- **Job:** closes the underside of a robot cleaner's floating front bumper, and lets people lift the robot by that bumper.
- **Datum:** robot's centre; angles from its right side; heights from the floor.
- **Bumper:** outer radius 172.5, underside at 22. Five bosses, 5.2 mm across with 1.7 mm pilots, at radius 168.4 and 14, 50, 90, 130 and 166°. Each end face passes through (±160.5, −1.5) and slants back 41.5° going outward.
- **Top shell:** fixed skirt, radius 157 to 160, its foot at 22. The bumper moves 4 mm back and 3 mm sideways against it.
- **Chassis rim:** notched below the skirt at 14, 90 and 166°, down to 18.6, open to the front.
- **Load:** the whole robot, 31 N, possibly at one point.
- **Floor:** thresholds of 15 mm pass beneath; stay above 17.
- 60,000 a year.

The strip has to hold the robot up without touching it in normal running. I mould it in ABS as a flat arc 3 mm thick, with its underside at 19 mm. Its inner radius is 164.4 mm, which leaves the 4 mm of travel plus 0.4 mm to the skirt.

Three tongues, 14 mm wide, reach in to radius 155.5, under the skirt's full 3 mm wall. Their tops lie 0.4 mm below it, so they float until someone lifts. If one tongue takes all 31 N at the skirt's inner edge, the lever is 7.4 mm. On a 14 × 2.6 mm section that is about 15 MPa, well within ABS.

The five screw heads sit in 4.6 mm counterbores, 1.8 mm deep, so none hangs below the strip; 1.2 mm remains under each head. The ends follow the bumper's slant. Edges lean 3° for the mould.

CAD program (CadQuery, mm):

```python
"""Bumper strip."""

import math
import cadquery as cq

DRAFT = 3
SMALL_CLEAR_D = 2.5
BUMPER_R = 172.5
BODY_R = 160
SEAM_Z = 22
BUMPER_END, BUMPER_SLANT = (160.5, -1.5), 41.5  # inner corner of each end, and the angle of its face


def polar(radius, angle, centre=(0, 0)):
    return centre[0] + radius * math.cos(math.radians(angle)), centre[1] + radius * math.sin(math.radians(angle))


BUMPER_Z = SEAM_Z
BUMPER_TRAVEL = 4
STRIP_SCREWS = [polar(168.4, angle) for angle in (14, 50, 90, 130, 166)]
STRIP_R, TONGUE_ANGLES, TONGUE_R, TONGUE_W, TONGUE_PLAY = BODY_R + BUMPER_TRAVEL + 0.4, (14, 90, 166), 155.5, 14, 0.4  # the strip's tongues hook under the top shell
STRIP_T = 3
STRIP_SEAT = BUMPER_Z - 1.2
STRIP_BOTTOM = BUMPER_Z - STRIP_T


def slanted(end, slant, x):
    """Where the slanted end face through that corner crosses x."""
    return x, end[1] - (x - end[0]) * math.tan(math.radians(slant))


def bumper_plan():
    right = [slanted(BUMPER_END, BUMPER_SLANT, 150), slanted(BUMPER_END, BUMPER_SLANT, 180), (180, 200)]
    return right + [(-x, y) for x, y in right[::-1]]


def tongue(angle, length=STRIP_R + 2 - TONGUE_R):
    x, y = polar(TONGUE_R + length / 2, angle)
    plane = cq.Plane(origin=(x, y, BUMPER_Z - TONGUE_PLAY), xDir=(*polar(1, angle), 0), normal=(0, 0, -1))
    outline = cq.Sketch().rect(length, TONGUE_W).vertices().fillet(1)
    return cq.Workplane(plane).placeSketch(outline).extrude(STRIP_T - TONGUE_PLAY, taper=DRAFT)


# The ring narrows downward; its seam lies at the back, clear of the strip
inset = STRIP_T * math.tan(math.radians(DRAFT))
ring = (
    cq.Workplane("XZ")
    .polyline([
        (STRIP_R, BUMPER_Z),
        (BUMPER_R, BUMPER_Z),
        (BUMPER_R - inset, STRIP_BOTTOM),
        (STRIP_R + inset, STRIP_BOTTOM),
    ])
    .close()
    .revolve(360, (0, 0, 0), (0, 1, 0))
    .rotate((0, 0, 0), (0, 0, 1), -90)
)

# The plan leans back on its way down, which gives the end faces their draft
plan = cq.Face.makeFromWires(cq.Wire.makePolygon([cq.Vector(x, y, BUMPER_Z) for x, y in bumper_plan()], close=True))
lean = cq.Vector(0, inset / math.cos(math.radians(BUMPER_SLANT)), -STRIP_T)
strip = ring.intersect(cq.Workplane(obj=cq.Solid.extrudeLinear(plan, lean)))

for angle in TONGUE_ANGLES:
    strip = strip.union(tongue(angle))

screws = cq.Workplane("XY", origin=(0, 0, STRIP_BOTTOM)).pushPoints(STRIP_SCREWS)
strip = strip.cut(screws.circle(4.6 / 2).extrude(STRIP_SEAT - STRIP_BOTTOM))

screws = cq.Workplane("XY", origin=(0, 0, STRIP_BOTTOM)).pushPoints(STRIP_SCREWS)
strip = strip.cut(screws.circle(SMALL_CLEAR_D / 2).extrude(STRIP_T))

result = strip
```
